Design the outer cloth of the right half of a waist belt, which grows out of a back pad and runs round the flank to the front. With the pad's centreline as datum, it meets the pad's face at a seam 104 mm out, where the pad is about 66 mm high, and turns through about 140 degrees round the body; at the front it carries the end of a 38 mm belt strap, and an edge tape covers 8 mm along its outer borders. The lining and edge tape beside it take the belt's pull, waists run from 800 to 1,100 mm, and 300 pieces are needed a year.

This is a cover that must bend freely, stand rubbing and give the strap a firm ground. I use polyester cloth 1 mm thick, cut by laser, which seals the edge and needs no die.

The tip comes 374 mm from the centreline, less 1 mm for the fold of the edge tape. Two such wings take up 748 mm, so on the smallest waist about 50 mm stays open between them for adjustment. The front part is 60 mm high: with 8 mm under the tape at each edge, 44 mm stays clear, enough for the 38 mm strap.

Toward the pad the outline drops and widens in soft curves to meet the seam. That end is cut straight and butts against the pad's face, so the two cloths don't overlap.

The part in CadQuery (millimetres):

```python
"""Right belt wing."""

import math
import cadquery as cq

CLOTH_T = 1  # cloth, narrow webbing and heavy tape
PAD_LINING_T, PAD_FOAM_T = 3, 6  # spacer knit and EVA
WING_TIP, WING_LOW, WING_HIGH = 374, -14, 48
PAD_HALF = [(55, -45, 0), (190, WING_LOW, 200), (WING_TIP, WING_LOW, 12), (WING_TIP, WING_HIGH, 12), (135, WING_HIGH, 80),
            (80, 20, 20), (60, 145, 0)]  # x, y, corner radius; the first and last corners lie inside the seam
WAIST_BENDS = [(88, 75, 62), (25, 80, 80)]  # straight, angle, radius
WING_SEAM = 104
PAD_FACE_Z = CLOTH_T + PAD_LINING_T + PAD_FOAM_T


def pad_outline(height):
    """The outline of the pad's side and belt wing."""
    outline = cq.Wire.makePolygon([cq.Vector(x, y, height) for x, y, _ in PAD_HALF], close=True)
    for x, y, radius in PAD_HALF[1:-1]:
        point = cq.Vector(x, y, height)
        corner = min(outline.Vertices(), key=lambda v: (v.Center() - point).Length)
        outline = outline.fillet2D(radius, [corner])
    return outline


# The flat blank, inside the edge of the binding
flat = cq.Workplane(obj=pad_outline(PAD_FACE_Z)).toPending().offset2D(-CLOTH_T).extrude(CLOTH_T)


def straight(start, end):
    """The flat between two places along the wing."""
    room = cq.Workplane(origin=(start, 0, 0)).box(
        end - start, 2 * WING_TIP, 4 * PAD_FACE_Z, centered=(False, True, True)
    )
    return flat.intersect(room).solids().val()


def section(x):
    """The outline of the cut across the flat at x."""
    across = cq.Face.makePlane(2000, 2000, (x, 0, 0), (1, 0, 0))
    return across.intersect(flat.solids().val()).Faces()[0].outerWire()


def carry(before, line, radius, x):
    """What takes the flat at x to its place in a downward bend that starts at line."""
    turn = cq.Location((0, 0, 0), (0, 1, 0), math.degrees((x - line) / radius))
    return before * cq.Location((line, 0, -radius)) * turn * cq.Location((-x, 0, radius))


pieces, last, reach = [], cq.Location(), 0
for run, angle, radius in WAIST_BENDS:
    line = reach + run
    if line > WING_SEAM:
        pieces.append(straight(reach, line).moved(last))
    reach = line + math.radians(angle) * radius

    # The bend, lofted through its sections
    start = max(line, WING_SEAM)
    count = 4 + round((reach - start) / 8)
    places = [start + (reach - start) * k / count for k in range(count + 1)]
    pieces.append(cq.Solid.makeLoft([section(x).moved(carry(last, line, radius, x)) for x in places]))
    last = carry(last, line, radius, reach)
pieces.append(straight(reach, WING_TIP).moved(last))

result = cq.Workplane(obj=pieces[0])
for piece in pieces[1:]:
    result = result.union(cq.Workplane(obj=piece), tol=1e-3)
```
